Two angular contact bearings sit in an aluminium block and carry a lead screw's thrust: 535 N in a knock, near 900 N if the motor stalls at full current. Your part holds their outer rings in, and the joint must not open. Datum: screw axis and the rear face of the rings. The outer ring's face runs from 13.1 to 17 mm in diameter. Inside it a hexagon nut turns, 11.5 across corners and 3 thick. A coupling 16 across turns from 3.3 behind the face, and the head of its clamp screw sweeps 17.1 across, from 4.3 behind the face. The block's floor round the seat is 0.7 below the face, but a narrow bearing pair can take up 0.5 of that. The block has 10 mm of metal behind the floor along one line through the axis. Room is 35 by 22 mm. We need 400 a year.

It must press on the outer rings only, clear a turning nut and stay under 3.3 mm thick. A flat flange does that, cut by laser from 3 mm plate and blackened.

The bore is 12.4: it covers the whole face of the ring and clears the nut's corners by 0.4. Two #6-32 screws, 12 mm either side of the axis, keep their heads about 1 mm off the coupling and 0.6 off the head of its clamp screw. At 0.7 N m each pulls about 1 kN, so 2 kN holds the rings against 900.

The ears hang free over the block's floor, so the flange bends. With the load spread evenly round the ring, the moment across the bore is 1000 × (12 - 4.8) = 7200 N mm. The section there is 7.6 by 3 mm, which gives about 630 MPa. Mild steel would yield, so I take quenched and tempered 42CrMo4. The outline is a diamond, 20 across the bore and 30.8 over the ears, with metal only where the load runs.

The model, in CadQuery:

```python
"""Bearing retainer. A flange that two screws, at 0.7 N m, draw on to the outer rings: 2 kN against the block's lip."""

import math
import cadquery as cq

NO_6_CLEAR = 4.0  # #6-32 UNC
RETAINER_D = 20
RETAINER_BORE = 12.4
RETAINER_T = 3
EAR_AT = 12
EAR_R = 3.4


def retainer_outline():
    """A diamond round the bearing and both ears, anticlockwise."""
    r, ear = RETAINER_D / 2, EAR_R
    slant = math.acos((r - ear) / EAR_AT)
    x, y = r * math.cos(slant), r * math.sin(slant)
    ear_x, ear_y = EAR_AT + ear * math.cos(slant), ear * math.sin(slant)
    return (
        cq.Workplane("XY")
        .moveTo(x, y)
        .threePointArc((0, r), (-x, y))
        .lineTo(-ear_x, ear_y)
        .threePointArc((-EAR_AT - ear, 0), (-ear_x, -ear_y))
        .lineTo(-x, -y)
        .threePointArc((0, -r), (x, -y))
        .lineTo(ear_x, -ear_y)
        .threePointArc((EAR_AT + ear, 0), (ear_x, ear_y))
        .close()
    )


retainer = (
    retainer_outline()
    .extrude(RETAINER_T)
    .faces(">Z")
    .workplane(origin=(0, 0, 0))
    .hole(RETAINER_BORE)
    .pushPoints([(-EAR_AT, 0), (EAR_AT, 0)])
    .hole(NO_6_CLEAR)
)

result = retainer
```
